A robot's vertical axis turns ±185°, so a fixed stop cannot limit it. We want a loose member that the turning dog pushes aside, one way or the other, until it is blocked.

Its pivot is a fixed 20 mm pin, 395 mm behind the robot's axis. At the same height turn the column's rim, 240 mm in radius, and the dog, 25 mm thick, whose tip runs at 318 mm. Measured from the pivot, a buffer of 30 mm diameter stands on each side at 76 mm. Its face is met at 35° of swing, 13 mm off the line through the pivot. At 40° an iron wall lies parallel to that line, also 13 mm off it, from 27 to 57 and from 95 to 119 mm out. It is as cast, and leans back by 2° from its foot up.

The drive can push with 15,000 N m. At 40° the dog's tip presses square on the lever's flank, 100 mm from the pivot. That line of force passes the robot's axis at 395 × cos 40° − 100 = 203 mm, so 74 kN. Height available under the pin's head: 25.5 mm. The pocket is covered, but dusty. Make 3,000 a year.

At the end of travel 74 kN must go from the dog into the iron wall. The lever is 26 mm wide, so its flank meets that wall just behind the dog. The force then crosses the lever instead of bending it. But a wall left as cast leans back by 2°: an upright flank touches it only along its lower edge, with 0.9 mm open at the top, and the pin's head lets the lever tilt by less than 1°. So we ask the base's designer for 4 mm of stock on both walls, milled off upright at 13 mm along both stretches, down to below the lever: an inner one left as cast could stop the lever first, and the dog would bend it. The lever's own flanks are upright to suit. The base still lacks this stock and the milled walls, and must get the stock before it is cast.

It reaches 140 mm from the pivot. Pointing straight at the robot's axis, it clears the rim by 15 mm. Swung to 40°, its tip is still about 16 mm inside the dog's circle, so the dog cannot slip past.

The thickness is 25 mm, equal to the dog's, so against the milled wall the full height of both bears. The hub has a 21 mm radius round a 20.5 mm bore. The half millimetre of play lets the lever settle on the wall without loading the pin, and keeps it free in dust.

S355 plate is laser cut to this outline, with a rounded tip, and the bore is drilled. Both faces are alike, so it cannot be fitted upside down. It is painted.

The part in OpenSCAD (millimetres):

```openscad
// Trailing stop.

$fn = 96;

STOP_T = 25;
TRAIL_HALF = 13;
TRAIL_HUB_R = 21;
TRAIL_L = 140;
TRAIL_HOLE_D = 20.5;
TRAIL_END_R = TRAIL_HALF - 1;
eps = 1;

module trailing_stop_flat() {
    circle(TRAIL_HUB_R);
    hull() {
        translate([0, -TRAIL_HALF])
            square([TRAIL_HUB_R, 2 * TRAIL_HALF]);
        for (side = [-1, 1])
            translate([TRAIL_L - TRAIL_END_R, side * (TRAIL_HALF - TRAIL_END_R)])
                circle(TRAIL_END_R);
    }
}

module lever() {
    difference() {
        linear_extrude(STOP_T)
            trailing_stop_flat();
        translate([0, 0, -eps])
            cylinder(d = TRAIL_HOLE_D, h = STOP_T + 2 * eps);
    }
}

lever();
```
